On a heavy-duty bench stapler, the operator sets how far the staple sits from the edge of the pages. We need the stop that the pages touch.

Datum: the staple line and the top of the stapler's 3 mm base plate. The plate has two slots, 3.4 mm wide, 6.5 mm either side of the centreline, running from 21 to 71 mm behind the staple line. A tapped plate below takes two M3 screws through them. The stop should give margins from about 15 to 60 mm.

At each stroke a magazine 16.5 mm wide swings down along the centreline, to 4.5 mm above the base at 15 mm behind the staple line. A nut on its side, 14 to 17 mm off centre, comes down to 31 mm. Blocks are up to 18 mm thick and are pushed with about 20 N. Paper dust, no moisture. Make 200 a year.

The magazine needs the middle, so the pages must meet the stop on both sides of it. A small U does that: a floor on the base plate and two upright ears, 32 mm apart outside. Their inner faces are 29 mm apart and leave 6 mm beside the magazine.

The ears are 30 mm high. That is well above an 18 mm block and 1 mm under the nut at its lowest. Their front edges are upright; the rear slopes down.

The floor is 1.5 mm thick and 16 mm long, with two 3.4 mm holes for the M3 screws in its middle. The front edge is 8 mm ahead of the screws, so the slots give margins from about 14 to 61 mm.

I make it from 1.5 mm DC01, laser cut and bent twice, with 1.5 mm inside radii. Tumbling takes the burrs off the edges that touch paper, and nickel plating keeps them smooth.

CAD program (OpenSCAD, mm):

```openscad
// Paper stop. Origin midway between its two screws, on top of the base plate; x points to the staple line.

$fn = 96;

SKIN = 1.5;
STOP_SCREWS = [-6.5, 6.5];

length = 16;
width = 32;
height = 30;
eps = 0.01;

// Rectangle standing on y = 0, with both lower corners rounded
module round_bottom(w, h, r) {
    hull() {
        for (side = [-1, 1])
            translate([side * (w / 2 - r), r]) circle(r);
        translate([-w / 2, r]) square([w, h - r]);
    }
}

// Bent sheet, with inside radius SKIN
module sheet() {
    rotate([90, 0, 90])
        linear_extrude(length + 2 * eps, center = true)
            difference() {
                round_bottom(width, height + eps, 2 * SKIN);
                translate([0, SKIN])
                    round_bottom(width - 2 * SKIN, height, SKIN);
            }
}

// Side outline of both uprights
module outline() {
    slope = atan2(30 - 19, 2 + 8);
    top_r = 2;
    low_r = 3;
    rotate([90, 0, 0])
        linear_extrude(width + 2 * eps, center = true)
            hull() {
                translate([-8, -eps]) square([length, 10]);
                translate([8 - top_r, 30 - top_r]) circle(top_r);
                translate([2 + top_r * tan(slope / 2), 30 - top_r]) circle(top_r);
                translate([-8 + low_r, 19 - low_r * tan(45 - slope / 2)]) circle(low_r);
            }
}

difference() {
    intersection() {
        sheet();
        outline();
    }

    // Cross hole through the uprights, screw holes through the base
    translate([0, 0, 16])
        rotate([90, 0, 0])
            cylinder(d = 4, h = width + 2 * eps, center = true);
    for (y = STOP_SCREWS)
        translate([0, y, -eps])
            cylinder(d = 3.4, h = SKIN + 2 * eps);
}
```
